- The rear half of a clamp that fixes a monitor bracket to a transmitter's carrying handle, without drilling the handle.
- Datum: middle of the handle's bar on its front face; x along the bar, z to the front.
- Bar: 8 mm wide in y, 9 mm deep (z = 0 to -9), straight for 70 mm. It is a channel, open at the back, with 1.9 mm walls.
- Bracket plate: lies on z = 0 and is 4 mm thick. Clearance holes at (±27, ±7.2) take 2 mm screws, 10 mm long, from the front.
- Load: a 120 g monitor, its centre 61.5 mm from the hinge, gives up to 0.09 N m round the bar.
- It must tighten on the bar even if the bar is slightly thin.
- 30,000 a year.

The screws come from the front and have to pass the bar on both sides, so this is a flat plate with four posts, moulded in ABS.

The plate is 66 × 21 mm and 2 mm thick. It lies flat across the open back of the bar and bears on both its walls. The posts, 4.4 mm across at their tips, rise beside the bar and take the screws in moulded pilot holes.

They stop 0.4 mm short of the bracket. The screws therefore pull the two plates onto the bar and not onto the posts, even when the bar is a little under size.

A rib 1.4 mm thick and 8 mm high joins the posts on each side and stiffens the plate. The two rows of screws stand 14.4 mm apart, so 0.09 N m adds only about 6 N.

The part in CadQuery (millimetres):

```python
"""Handle clamp. The middle of the bar's front face, the brief's datum, lies at (0, 116, 0) here; the axes point the same way."""

import math
import cadquery as cq

DRAFT = 1
SCREW_PILOT = 1.6
BOSS = 4.4
HANDLE_Y = 120
HANDLE_BAR = 8
HANDLE_DEPTH = 9
CLAMP = (66, 21)
CLAMP_SCREWS = [(-27, 7.2), (27, 7.2)]


def lean(height, draft=DRAFT):
    return abs(height) * math.tan(math.radians(draft))


def post(d, root, tip, draft=DRAFT):
    """A boss, or the hole of a core pin, along z: d across at its tip, wider at its root."""
    return cq.Solid.makeCone(
        d / 2 + lean(tip - root, draft),
        d / 2,
        abs(tip - root),
        cq.Vector(0, 0, root),
        cq.Vector(0, 0, tip - root),
    )


def pairs(spots):
    """These places and their mirror images across the centre plane."""
    return [(x, s * y) for x, y in spots for s in (-1, 1)]


CLAMP_Y = HANDLE_Y - HANDLE_BAR / 2
CLAMP_HOLES = [(x, CLAMP_Y + y) for x, y in pairs(CLAMP_SCREWS)]

plate = (
    cq.Workplane("XY", origin=(0, CLAMP_Y, -HANDLE_DEPTH - 2))
    .placeSketch(cq.Sketch().rect(*CLAMP).vertices().fillet(2.5))
    .extrude(2, taper=DRAFT)
)

screws = cq.Workplane("XY").pushPoints(CLAMP_HOLES)
boss = post(BOSS, -HANDLE_DEPTH, -0.4)
pin = post(SCREW_PILOT - 0.1, 0, -HANDLE_DEPTH - 0.5, 0.7)

ribs = (
    cq.Workplane("XY", origin=(0, 0, -HANDLE_DEPTH))
    .pushPoints([(0, y) for x, y in CLAMP_HOLES[:2]])
    .rect(2 * abs(CLAMP_HOLES[0][0]), 1.4)
    .extrude(HANDLE_DEPTH - 1, taper=DRAFT)
)

result = (
    plate
    .union(screws.eachpoint(lambda loc: boss.moved(loc)))
    .union(ribs)
    .cut(screws.eachpoint(lambda loc: pin.moved(loc)))
)
```
